The tail of a robotic mower rolls on one broad caster wheel, built from two identical pieces that meet at its middle. Design that piece.

- Axle: steel, 8 mm diameter, fixed in a fork, 42 mm above the lawn.
- The fork's legs stand 43.8 mm apart at the axle.
- Load on the whole wheel: 22 N standing, 65 N over edges.
- It rolls at up to 0.4 m/s and swivels on the spot, so it mustn't dig into the turf.
- No grease, no maintenance; soil and wet clippings all season.
- The wheel should weigh well under 150 g.
- 80,000 pieces a year.

A solid wheel of this size would weigh about 220 g and shrink unevenly in the mould. Two hollow halves with 2.5 mm walls, welded face to face, avoid both. One mould serves, because each half has a peg at 27 mm on one side of the axle and a socket at 27 mm on the other: turned round, they fit each other.

A flat joint would have no ridge to melt, and ultrasound wouldn't weld it soundly. So tread wall and hub each have a pointed ridge along the middle of their joint face, 0.5 mm high and 1 mm wide at its foot. It runs round the peg's half of the circle only, so that each ridge meets a flat face when the halves are put together.

The material is unfilled PA6, which runs dry on steel and welds well. The bore is 8.2 mm at the joint and opens to 8.6 mm outside, the draft for its core pin. The hub stands 0.5 mm beyond the side, so only this small ring can rub on the fork. Soaked through, PA6 grows by about 2.6%. A wheel 43 mm wide would have 0.8 mm of play while dry, but would grow by 1.1 mm and could jam in the fork. So each half is 21.1 mm wide over its hub. The wheel is 42.2 mm wide dry, with 1.6 mm of play in all, and 43.3 mm soaked, which leaves 0.5 mm. The melted ridges take up to 0.1 mm of that, as a film in the joint.

The tread falls from 42 to 40 mm radius and ends in a 15 mm round, which lets the wheel swivel without cutting the turf. Eighteen shallow grooves run across it.

The part in FreeCAD (millimetres):

```python
"""Caster half. Two of these, face to face, make the caster's barrel."""

import math
import FreeCAD as App
import Part
from FreeCAD import Vector


def box(x0, x1, y0, y1, z):
    """A rectangular wire at height z."""
    return Part.makePolygon([Vector(x0, y0, z), Vector(x1, y0, z), Vector(x1, y1, z), Vector(x0, y1, z), Vector(x0, y0, z)])


def lean_of(degrees):
    return math.tan(math.radians(degrees))


CASTER_R = 42
CASTER_HALF = 20.6  # leaves the wheel free in its fork when it is soaked
CASTER_SHOULDER = 15
CASTER_RIBS = 18
CASTER_RECESS_R, CASTER_RECESS = 20, 3
WELD_RIDGE = 0.5  # height of the ridges that melt in the weld, and half their width


def rounded_corners(corners):
    """Start, middle and end of the round at each corner (r, z) or (r, z, radius) of an outline."""
    corners = [(*c, 0)[:3] for c in corners]
    points = [Vector(r, 0, z) for r, z, _ in corners]
    ends = []
    for k, (p, corner) in enumerate(zip(points, corners)):
        radius = corner[2]
        if not radius:
            ends.append((p, p, p))
            continue
        a, b = (p - points[k - 1]).normalize(), (points[(k + 1) % len(points)] - p).normalize()
        bend = a.getAngle(b)
        leg = radius * math.tan(bend / 2)
        middle = p + (b - a).normalize() * (radius * (1 / math.cos(bend / 2) - 1))
        ends.append((p - a * leg, middle, p + b * leg))
    return ends


def outline(corners):
    """A face in the XZ plane inside corners (r, z) or (r, z, radius)."""
    ends = rounded_corners(corners)
    edges = []
    for (a, m, b), (c, _, _) in zip(ends, ends[1:] + ends[:1]):
        if a != b:
            edges.append(Part.Arc(a, m, b).toShape())
        edges.append(Part.LineSegment(b, c).toShape())
    return Part.Face(Part.Wire(edges))


def pin(spot, tip, root, d, draft=1):
    """A boss, or the room of a core pin: d across at its tip, and wider toward its root."""
    base = Vector(spot[0], spot[1], tip)
    direction = Vector(0, 0, math.copysign(1, root - tip))
    length = abs(root - tip)
    if draft:
        return Part.makeCone(d / 2, d / 2 + length * lean_of(draft), length, base, direction)
    return Part.makeCylinder(d / 2, length, base, direction)


def turned(profile, angle=360):
    """A solid of revolution about z from corners (r, z) or (r, z, radius)."""
    return Part.makeSolid(outline(profile).revolve(Vector(0, 0, 0), Vector(0, 0, 1), angle))


side, hub = CASTER_HALF, CASTER_HALF - CASTER_RECESS
half = turned([
    (4.1, 0), (7, 0), (7.3, hub - 2.5), (CASTER_RECESS_R + 1, hub - 2.5), (CASTER_RECESS_R + 3, side - 2.5), (CASTER_R - 4.5, side - 2.5, CASTER_SHOULDER - 2.5), (CASTER_R - 2.5, 0), (CASTER_R, 0),
    (CASTER_R - 2, side, CASTER_SHOULDER), (CASTER_RECESS_R + 1, side), (CASTER_RECESS_R - 1, hub), (7.5, hub), (7.3, side + 0.5), (4.3, side + 0.5),
])

# ridges on hub and tread wall, round the peg's half only: each meets a flat face of the other half
for r in (5.55, CASTER_R - 1.25):
    half = half.fuse(turned([(r - WELD_RIDGE - 0.2, 0.2), (r, -WELD_RIDGE), (r + WELD_RIDGE + 0.2, 0.2)], 180))

groove = outline([(CASTER_R - 0.6, -1), (CASTER_R + 3, -1), (CASTER_R + 3, 15), (CASTER_R - 2.1, 15)])
groove = groove.translated(Vector(0, -2, 0)).extrude(Vector(0, 4, 0))
grow = 18 * lean_of(1)
groove = groove.common(Part.makeLoft([box(30, 50, -0.6, 0.6, -2), box(30 - grow, 50 + grow, -0.6 - grow, 0.6 + grow, 16)], True, True))
half = half.cut([groove.rotated(Vector(0, 0, 0), Vector(0, 0, 1), 360 * (k + 0.5) / CASTER_RIBS) for k in range(CASTER_RIBS)])

half = half.multiFuse([
    pin((0, 27), 0, side - 1.5, 3.6, 0.5), pin((0, -27), 0, side - 1.5, 5.6, 0.5),  # a peg and its socket line the halves up
    pin((0, 27), -2.5, 1, 2.5, 0),
])
half = half.cut(pin((0, -27), side - 3, -1, 2.25, 0.5))

result = half.removeSplitter()
Part.show(result)
```
